The last and hardest-working pinion of a steering servo turns the output gear at 2.7:1. Zero height is the pinion's foot.

It runs freely on a fixed, hardened 2 mm pin. The output gear has 27 teeth, module 0.6, 25 degrees, profile shift -0.2, at a centre distance of 11.1 mm; its teeth lie between 0.1 and 5.1 mm. Drive comes from a steel wheel with a 4.6 mm bore, 2.2 mm thick, fixed to the pinion with its underside at 5.45 mm so that it passes over the output gear. A brass seat at 7.9 mm takes upward thrust, and the wheel itself must not rub on it.

At stall the wheel brings 0.69 N m and the output mesh carries 206 N. It works in grease, back and forth, with shocks. Plan for 50,000 a year.

Ten teeth give the 2.7:1. A +0.2 shift avoids undercut at 25 degrees and restores the centre distance. With 206 N on small teeth that reverse constantly, I choose 16MnCr5, case-hardened: hard flanks over a tough core.

Cutting the wheel and pinion from one piece would leave the hob no run-out. So the teeth end at 5.45 mm in a spigot 4.63 mm across, just below the root circle of 4.74 mm, and the hob passes over it. The wheel is pressed on with 0.03 mm of interference, and the spigot is ground after hardening to hold that fit.

The spigot is 2.35 mm long, so it stands 0.15 mm out of the wheel and takes the thrust itself, with 0.1 mm of float to the seat.

The bore is 2.02 mm, 0.02 mm over the pin. It runs the full 7.8 mm, which limits tilt, and has a lead-in at each end.

CAD program (CadQuery, mm):

```python
"""Third pinion."""

import math
import cadquery as cq

BREAK = 0.15
MESH_3_FACE = 2.2
module, teeth, shift, topping, thinning, angle = 0.6, 10, 0.2, 0.1, 0.015, math.radians(25)  # 206 N at stall: 230 MPa in the roots of the output gear's teeth, which are brass
tip_r = module * (teeth / 2 + 1 + shift - topping)

PIN_D = 2
PIN_BORE = PIN_D + 0.02
PRESS, THRUST = 0.03, 0.15  # interference of a spigot; the third one stands out of its wheel
BORE_3 = 4.6
PINION_3_FACE = 5.45
SPIGOT_3 = MESH_3_FACE + THRUST


def tooth_gaps(face):
    """The gaps that a hob cuts: involute flanks, one tooth on +x. The root fillets are left out"""
    pitch_r = module * teeth / 2
    base_r, root_r, outer_r = pitch_r * math.cos(angle), pitch_r - module * (1.25 - shift), tip_r + 0.1 * module
    at_base = (module * (math.pi / 2 + 2 * shift * math.tan(angle)) - thinning) / (2 * pitch_r) + math.tan(angle) - angle

    def flank(r, side):
        roll = math.acos(min(base_r / r, 1))
        turn = side * (math.pi / teeth - at_base + math.tan(roll) - roll)
        return r * math.cos(turn), r * math.sin(turn)

    radii = [base_r + (outer_r - base_r) * (k / 4) ** 1.5 for k in range(5)]
    gap = (
        cq.Workplane("XY")
        .moveTo(*flank(root_r, -1))
        .lineTo(*flank(base_r, -1))
        .spline([flank(r, -1) for r in radii[1:]], includeCurrent=True)
        .threePointArc((outer_r, 0), flank(outer_r, 1))
        .spline([flank(r, 1) for r in radii[-2::-1]], includeCurrent=True)
        .lineTo(*flank(root_r, 1))
        .threePointArc((root_r, 0), flank(root_r, -1))
        .close()
        .extrude(face)
        .val()
    )
    return cq.Workplane("XY").polarArray(0, 180 / teeth, 360, teeth).eachpoint(lambda loc: gap.moved(loc))


face = PINION_3_FACE
bore = BORE_3
spigot = SPIGOT_3

r, end = (bore + PRESS) / 2, face + spigot
result = (
    cq.Workplane("XZ")
    .polyline([(PIN_BORE / 2, BREAK), (PIN_BORE / 2 + BREAK, 0), (tip_r - BREAK, 0), (tip_r, BREAK), (tip_r, face), (r, face),
               (r, end - BREAK), (r - BREAK, end), (PIN_BORE / 2 + BREAK, end), (PIN_BORE / 2, end - BREAK)])
    .close()
    .revolve(360, (0, 0, 0), (0, 1, 0))
    .cut(tooth_gaps(face))
)
```
